A robotic mower needs a bumper on its left front side. It takes scrapes, carries a charging contact and keeps feet away from the blade. 4,000 a year; sun, rain, wet grass.

Datum: ground under the rear axle, nose toward -x, left toward -y. Angles are measured ahead of square to the side.
- Shell skirt behind it: at z = 62 an arc of 322 mm about (-128, 128) up to 38°, then a tangent arc of 102 mm to about 44°. It leans in by 1.5°. Ahead of it the shell steps in: at z = 96 its flank passes (-332, -110), and its front, the hood, (-356, -68).
- Three 2.9 mm screws come square through the skirt at 4°, 17° and 32°, at z = 107, 98 and 82.
- Beside it: wheel arch, radius 122 about x = -3, z = 110; nose pad, out to y = -67; fin, behind a line from x = -126, z = 88 to x = -155, z = 33.
- Contact plate: 53 × 16 × 1.5 mm, inner radius 108.8, centred at 57° and z = 76.5, with an M4 stud.
- The blade sweeps 250 mm about x = -81, 25 to 60 mm up. Beside it, grass must enter below; openings at most 10 mm wide.

The bumper lives in sun and takes knocks, so it is moulded in ASA, which needs no paint. The main wall is 3.4 mm.

Its face turns from square at the wheel to 74° at the nose. I pull the mould at 30°, between the two, so no part of the face comes near parallel to the pull. The screws and the contact's stud stand square to the curve instead, so their holes are drilled afterwards. The screw bosses run along the pull and are made wide enough for those slanted holes.

Beside the blade the lower edge becomes a comb. Nine slots, 8.4 mm wide, keep within the 10 mm limit, and the teeth end 35 mm above the ground so that grass can pass. Further forward the edge stays at about 58 mm.

The contact lies in a pocket 1.2 mm deep, so its 1.5 mm plate stands 0.3 mm proud of the face round it. The lip below, which reaches up to z = 66, stands 3.7 mm further out than the plate. So the dock needs a contact that meets the plate above the lip, between z = 69 and 84; a tall flat one would rest on the lip and miss the metal. A flat seat behind takes the stud's washer. Shallow grooves run along the side, and a 4 mm lip along the front.

CAD program (FreeCAD, mm):

```python
"""Left bumper."""

import math
import FreeCAD as App
import Part
from FreeCAD import Vector

AXLE_Z = 110  # height of the wheel arch's centre
DRAFT = 1.5
RIM_Z = 62
HOOD = [(-376, 40, 16, 0), (-368, 76, 16, 0), (-359.5, 112, 15, -0.5), (-352.5, 138, 14, -2), (-342, 156, 12, -3), (-322, 170.5, 8, -3),
        (-295, 182, 4, -2.5), (-255, 197, 2, -2.5), (-205, 213, 1, -3), (-150, 226.5, 0, -3.3), (-95, 236.5, 0, -3.5), (-40, 243, 0, -3.6),
        (15, 244, 0, -3.8), (66, 233, -2, -6), (105, 211, -7, -5.5), (128, 182, -9, -3), (139, 150, -9, -1), (144, 115, -9, 0), (147, 75, -9, 0), (149, 35, -9, 0)]
ARCH_X = -3
ARCH_R = 122
SIDE_X, SIDE_Y, SIDE_R, SIDE_ANGLE, NOSE_R, NOSE_ANGLE = -128, 202, 330, 38, 110, 74
CHEEK_IN = 8  # the shell's skirt lies this far inside the plan of the bumper's face, at the rim
BUMPER_Z, BUMPER_WALL, BUMPER_PULL, COMB_Z = 59, 3.4, 30, 35
BUMPER_TOP = [(NOSE_ANGLE, 95, 4), (38, 99, 0), (7.5, 115, 8), (-2.5, 153, 0)]  # angle along the plan, height, radius
BUMPER_NOSE = [(-326, -122), (-331.5, -111), (-349.5, -94.5, 6), (-357.5, -68.5), (-420, -66.5), (-420, -20), (-280, -20), (-280, -110)]  # where it meets shell and pad
RIB_PITCH, RIB_COUNT, RIB_GROOVE, RIB_DEEP, RIB_START = 7.2, 11, 4.2, 1.4, 22
COMB_FIRST, COMB_STEP, COMB_GAPS, COMB_GAP = 25.4, 2.5, 9, 8.4
LIP_OUT, LIP_TOP, LIP_END = 4, 66, 21.5
BUMPER_SCREWS = [(4, 106.9), (17, 98), (32, 82)]  # angle along the plan, height
PLATE_ANGLE = 57
PLATE_SPAN = 28
PLATE_Z = 76.5
PLATE_H = 16
PLATE_SUNK = 1.2
STUD_SEAT = 3.4
FIN = [(-125.5, 88, 1), (-154.5, 33, 2), (-91, 33, 3), (-115, 88, 1)]
XZ = App.Placement(Vector(0, 0, 0), App.Rotation(Vector(1, 0, 0), 90))


def sin(degrees):
    return math.sin(math.radians(degrees))


def cos(degrees):
    return math.cos(math.radians(degrees))


def tan(degrees):
    return math.tan(math.radians(degrees))


def oblong(w, h, r=0, x=0, y=0):
    return [(x + a * w / 2, y + b * h / 2, r) for a, b in ((-1, -1), (1, -1), (1, 1), (-1, 1))]


def outline_edges(corners, grow=0.0, z=0.0):
    """Lines and arcs through corners (x, y) or (x, y, radius), grown outward by grow."""
    spots = [Vector(c[0], c[1], z) for c in corners]
    way = math.copysign(1, sum(a.cross(b).z for a, b in zip(spots, spots[1:] + spots[:1])))
    edges, ends = [], []
    for k, corner in enumerate(corners):
        a, b = (spots[k] - spots[k - 1]).normalize(), (spots[(k + 1) % len(spots)] - spots[k]).normalize()
        bend, out = math.atan2(a.cross(b).z, a.dot(b)), (a + b).normalize().cross(Vector(0, 0, way))
        tip, side = spots[k] + out * (grow / math.cos(bend / 2)), math.copysign(1, bend * way)
        r = corner[2] + side * grow if len(corner) > 2 and corner[2] else 0
        reach = r * abs(math.tan(bend / 2))
        ends.append((tip - a * reach, tip - out * (side * r * (1 / math.cos(bend / 2) - 1)), tip + b * reach) if r else (tip,))
    for k, end in enumerate(ends):
        if len(end) == 3:
            edges.append(Part.Arc(*end).toShape())
        edges.append(Part.LineSegment(end[-1], ends[(k + 1) % len(ends)][0]).toShape())
    return edges


def outline(corners, grow=0.0, z=0.0):
    return Part.Wire(outline_edges(corners, grow, z))


def prism(corners, z0, z1, draft=0.0, grow=0.0, at=App.Placement()):
    """The outline from z0 to z1 on the plane at; it narrows toward z1 by the draft."""
    if not draft:
        return Part.Face(outline(corners, grow, z0)).extrude(Vector(0, 0, z1 - z0)).transformed(at.toMatrix())
    first, last = outline_edges(corners, grow, z0), outline_edges(corners, grow - abs(z1 - z0) * tan(draft), z1)
    sides = []
    for a, b in zip(first, last):
        a0, a1 = [a.valueAt(p) for p in a.ParameterRange]
        b0, b1 = [b.valueAt(p) for p in b.ParameterRange]
        if isinstance(a.Curve, Part.Circle):
            centre, middle = a.Curve.Center, a.valueAt(sum(a.ParameterRange) / 2)
            axis = (a0 - centre).cross(middle - centre).normalize()
            sides.append(Part.LineSegment(a0, b0).toShape().revolve(centre, axis, math.degrees(a.Length / a.Curve.Radius)))
        else:
            sides.append(Part.Face(Part.makePolygon([a0, a1, b1, b0, a0])))
    solid = Part.Solid(Part.Shell([Part.Face(Part.Wire(first)), *sides, Part.Face(Part.Wire(last))]))
    if solid.Volume < 0:
        solid.reverse()
    return solid.transformed(at.toMatrix())


def across(corners, y0, y1, grow=0.0):
    """A side profile of corners (x, z), from y0 to y1."""
    return prism(corners, -y1, -y0, grow=grow, at=XZ)


def drilled(d, deep):
    """A drilled hole from z = 0 down, with the drill's point."""
    profile = [Vector(0, 0, 0), Vector(d / 2, 0, 0), Vector(d / 2, 0, -deep), Vector(0, 0, -deep - d / 2 * tan(31))]
    return Part.Face(Part.makePolygon(profile + profile[:1])).revolve(Vector(0, 0, 0), Vector(0, 0, 1), 360)


def block(x0, x1, y0, y1, z0, z1):
    return Part.makeBox(x1 - x0, y1 - y0, z1 - z0, Vector(x0, y0, z0))


def facing(origin, z_dir):
    return App.Placement(origin, App.Rotation(Vector(0, 0, 1), z_dir))


def hood(depth=0.0):
    """All that lies depth or more under the hood's surface, carried on past the flanks."""
    sections = []
    for y in (-190, -95, 0, 95, 190):
        line = [Vector(x + dx * (y / 100) ** 2, y, z + dz * (y / 100) ** 2) for x, z, dx, dz in HOOD]
        points = []
        for k, (_, _, dx, dz) in enumerate(HOOD):
            along = (line[min(k + 1, len(line) - 1)] - line[max(k - 1, 0)]).normalize()
            inward = Vector(along.z, 0, -along.x)
            points.append(line[k] + inward * (depth * math.hypot(1, inward.dot(Vector(dx, 0, dz)) * y / 5000)))
        steps = [0.0]
        for a, b in zip(HOOD, HOOD[1:]):
            steps.append(steps[-1] + math.dist(a[:2], b[:2]))
        feet = [points[-1], Vector(130, y, 20), Vector(-300, y, 20), points[0]]
        curve = Part.BSplineCurve()
        curve.interpolate(Points=points, Parameters=steps)
        sections.append(Part.Wire([curve.toShape(), *(Part.LineSegment(a, b).toShape() for a, b in zip(feet, feet[1:]))]))
    return Part.makeLoft(sections, True, False, False, 8)


def side_point(angle, out=0.0, z=0.0):
    """A point of the left bumper's plan, where its face looks angle degrees ahead of square; out moves it outward."""
    centre = Vector(SIDE_X, SIDE_R - SIDE_Y, z)
    if angle < 0:
        return centre + Vector(-SIDE_R * math.radians(angle), -SIDE_R - out, 0)
    if angle <= SIDE_ANGLE:
        return centre + side_normal(angle) * (SIDE_R + out)
    return centre + side_normal(SIDE_ANGLE) * (SIDE_R - NOSE_R) + side_normal(angle) * (NOSE_R + out)


def side_normal(angle):
    return Vector(-sin(max(angle, 0)), -cos(max(angle, 0)), 0)


def along_side(section, first=-14, last=84):
    """A section of corners (out, z), carried along the left bumper's plan between two angles."""
    stops = [first, *(a for a in (0, SIDE_ANGLE) if first < a < last), last]
    up = Vector(0, 0, 1)
    lengths = []
    for a, b in zip(stops, stops[1:]):
        normal = side_normal(a)
        place = App.Placement(side_point(a), App.Rotation(normal, up, normal.cross(up)))
        face = Part.Face(outline(section)).transformed(place.toMatrix())
        centre = side_point(b, -(SIDE_R if b <= SIDE_ANGLE else NOSE_R))
        lengths.append(face.extrude(side_point(b) - side_point(a)) if a < 0 else face.revolve(centre, Vector(0, 0, -1), b - a))
    return lengths[0].multiFuse(lengths[1:]) if lengths[1:] else lengths[0]


def skirt_out(z, depth=0.0):
    return -CHEEK_IN - depth - (z - RIM_Z) * tan(DRAFT)


def skirt_place(angle, z, depth=0.0):
    """On the left skirt, depth inside its face; z points out of it."""
    return facing(side_point(angle, skirt_out(z, depth), z), side_normal(angle) * cos(DRAFT) + Vector(0, 0, sin(DRAFT)))


def arch_profile(r, lean=DRAFT):
    """A wheel arch's side view: round above the axle, with legs that spread by the lean."""
    start, top, end = [Vector(ARCH_X + r * cos(a), 0, AXLE_Z + r * sin(a)) for a in (lean, 90, 180 - lean)]
    legs = [start, start + Vector(100 * tan(lean), 0, -100), end + Vector(-100 * tan(lean), 0, -100), end]
    lines = [Part.LineSegment(a, b).toShape() for a, b in zip(legs, legs[1:])]
    return Part.Face(Part.Wire([*lines, Part.Arc(end, top, start).toShape()]))


BUMPER_X = Vector(cos(BUMPER_PULL), -sin(BUMPER_PULL), 0)
BUMPER_OUT = side_normal(BUMPER_PULL)
BUMPER_FRAME = App.Placement(Vector(0, 0, 0), App.Rotation(BUMPER_X, Vector(0, 0, 1), BUMPER_OUT))  # z is the way out of the mould
BUMPER_FACE = side_point(BUMPER_PULL).dot(BUMPER_OUT)


def seen(angle, z, radius=0):
    """A corner of the left bumper's face, as its mould sees it."""
    return side_point(angle).dot(BUMPER_X), z, radius


def through_face(corners, angle, draft=1.0):
    """A cut into the left bumper that is true to size where the face stands at angle."""
    face = side_point(angle).dot(BUMPER_OUT)
    return prism(corners, face + 30, face - 30, draft, 30 * tan(draft), BUMPER_FRAME)


def bumper_profile(depth, draft):
    corners = [seen(NOSE_ANGLE, 10), *(seen(*corner) for corner in BUMPER_TOP), seen(-8, 153), seen(-8, 10)]
    return prism(corners, BUMPER_FACE - 90, BUMPER_FACE + 10, draft, 60 * tan(draft) - depth, BUMPER_FRAME)


def bumper_skin():
    ribs = []
    for k in range(RIB_COUNT):
        z = BUMPER_Z + RIB_PITCH * (k + 1.15)
        ribs.append(along_side([(1, z - RIB_GROOVE / 2 - 0.4), (1, z + RIB_GROOVE / 2 + 0.4), (-RIB_DEEP, z + RIB_GROOVE / 2 - 0.7), (-RIB_DEEP, z - RIB_GROOVE / 2 + 0.7)], -6, 28))
    (a, za, _), (b, zb, _) = BUMPER_TOP[-2:]
    grooves = ribs[0].multiFuse(ribs[1:])
    grooves = grooves.common(through_face([seen(RIB_START, BUMPER_Z), seen(a, za - 3), seen(b, zb - 4), seen(-7, zb - 4), seen(-7, BUMPER_Z)], 8))

    pocket = along_side([(2, 60), (2, 92), (-PLATE_SUNK, 92), (-PLATE_SUNK, 60)], SIDE_ANGLE + 1, 80)
    low, high = PLATE_Z - PLATE_H / 2 - 1.6, PLATE_Z + PLATE_H / 2 + 2.6
    back, front = PLATE_ANGLE - PLATE_SPAN / 2 - 2.4, PLATE_ANGLE + PLATE_SPAN / 2 + 1.3
    pocket = pocket.common(through_face([seen(a, z, 4) for a, z in ((back, low), (back, high), (front, high), (front, low))], PLATE_ANGLE))

    lip = along_side([(-1, BUMPER_Z + 0.6), (LIP_OUT, BUMPER_Z + 1, 1), (LIP_OUT, LIP_TOP - 3, 1.5), (-1, LIP_TOP)], LIP_END - 2, 80)
    lip = lip.cut(through_face([seen(LIP_END + 1, 55), seen(LIP_END + 1, 70), seen(LIP_END - 4, 70), seen(LIP_END - 4, 50)], LIP_END, 12))

    skin = along_side([(-2.5, COMB_Z), (-2.5, BUMPER_Z - 1.5), (0, BUMPER_Z), (0, 165), (-40, 165), (-40, COMB_Z - 0.7)])
    skin = skin.fuse(lip).common(bumper_profile(0, 1))
    skin = skin.cut(grooves).cut(pocket)
    ahead = [seen(COMB_FIRST + 1.7, COMB_Z - 1), seen(COMB_FIRST + 4.8, BUMPER_Z - 0.7), (seen(NOSE_ANGLE, 0)[0] - 20, BUMPER_Z - 0.7), (seen(NOSE_ANGLE, 0)[0] - 20, 20), seen(COMB_FIRST + 1.7, 20)]
    skin = skin.cut(prism(ahead, BUMPER_FACE + 10, BUMPER_FACE - 70, 0.8, 0.2, BUMPER_FRAME))
    for k in range(COMB_GAPS):
        angle = COMB_FIRST - k * COMB_STEP
        skin = skin.cut(through_face(oblong(COMB_GAP * cos(BUMPER_PULL - angle), 34, 3, seen(angle, 0)[0] + 2.5 * sin(angle - BUMPER_PULL), BUMPER_Z - 19.5), angle, 1.5))
    return skin


def bumper_room():
    """All that lies behind the left bumper: its hollow, the shell, the arch and the fin."""
    room = along_side([(-5.5, 0), (-5.5, COMB_Z), (-6.9, BUMPER_Z - 2.5), (-BUMPER_WALL, BUMPER_Z + 2), (-BUMPER_WALL, 170), (-60, 170), (-60, 0)])
    room = room.common(bumper_profile(2.6, 1))
    room = room.fuse(along_side([(skirt_out(0, -0.3), 0), (skirt_out(180, -0.3), 180), (-80, 180), (-80, 0)], -20, 41))
    room = room.fuse(prism(BUMPER_NOSE, 0, 180))
    room = room.fuse(hood(-0.3).common(block(-400, -340, -91, -60, 45, 105)))
    room = room.fuse(arch_profile(ARCH_R + 0.3).translated(Vector(0, -240, 0)).extrude(Vector(0, 140, 0)))
    room = room.fuse(across([(FIN[0][0], FIN[0][1]), (FIN[1][0] - 5.3, FIN[1][1] - 10), (-100, FIN[1][1] - 10), (-100, FIN[0][1])], -240, -100, 0.4))
    for angle, z in BUMPER_SCREWS:
        room = room.cut(bumper_boss(angle, z))
    seat = Part.makeCone(17.5 / 2, 17.5 / 2 - (STUD_SEAT - 1) * tan(40), STUD_SEAT - 1, Vector(0, 0, -1), Vector(0, 0, -1))
    return room.cut(seat.transformed(PLATE_PLACE.toMatrix()))  # flat seat for the plate's washer


def bumper_boss(angle, z):
    """It stands along the pull, and is wide enough for a hole square to the skirt."""
    place = skirt_place(angle, z)
    middle = BUMPER_FRAME.inverse().multVec(place.multVec(Vector(0, 0, 2.5)))
    boss = prism(oblong(6.6 + 7 * abs(sin(angle - BUMPER_PULL)), 5.6, 2.4, middle.x, z), middle.z + 8, middle.z - 8, 1, 0.15, BUMPER_FRAME)
    return boss.common(block(-30, 30, -30, 30, 0, 60).transformed(place.toMatrix()))


PLATE_PLACE = facing(side_point(PLATE_ANGLE, -PLATE_SUNK, PLATE_Z), side_normal(PLATE_ANGLE))


def bumper_holes():
    """What is drilled in the left bumper: the place where each hole starts (z points out of it), its diameter and its depth."""
    stud = [(PLATE_PLACE * App.Placement(Vector(0, 0, 1), App.Rotation()), d, deep) for d, deep in ((4.5, 5), (6, 2))]  # through for the plate's stud, and opened out for its flange
    turn = App.Placement(Vector(0, 0, 0), App.Rotation(Vector(1, 0, 0), 180))
    return [*stud, *((skirt_place(angle, z) * turn, 2.2, 6.8) for angle, z in BUMPER_SCREWS)]


def make_left_bumper():
    bumper = bumper_skin().cut(bumper_room())
    for place, d, deep in bumper_holes():
        bumper = bumper.cut(drilled(d, deep).transformed(place.toMatrix()))
    return bumper.removeSplitter()


result = make_left_bumper()
Part.show(result)
```
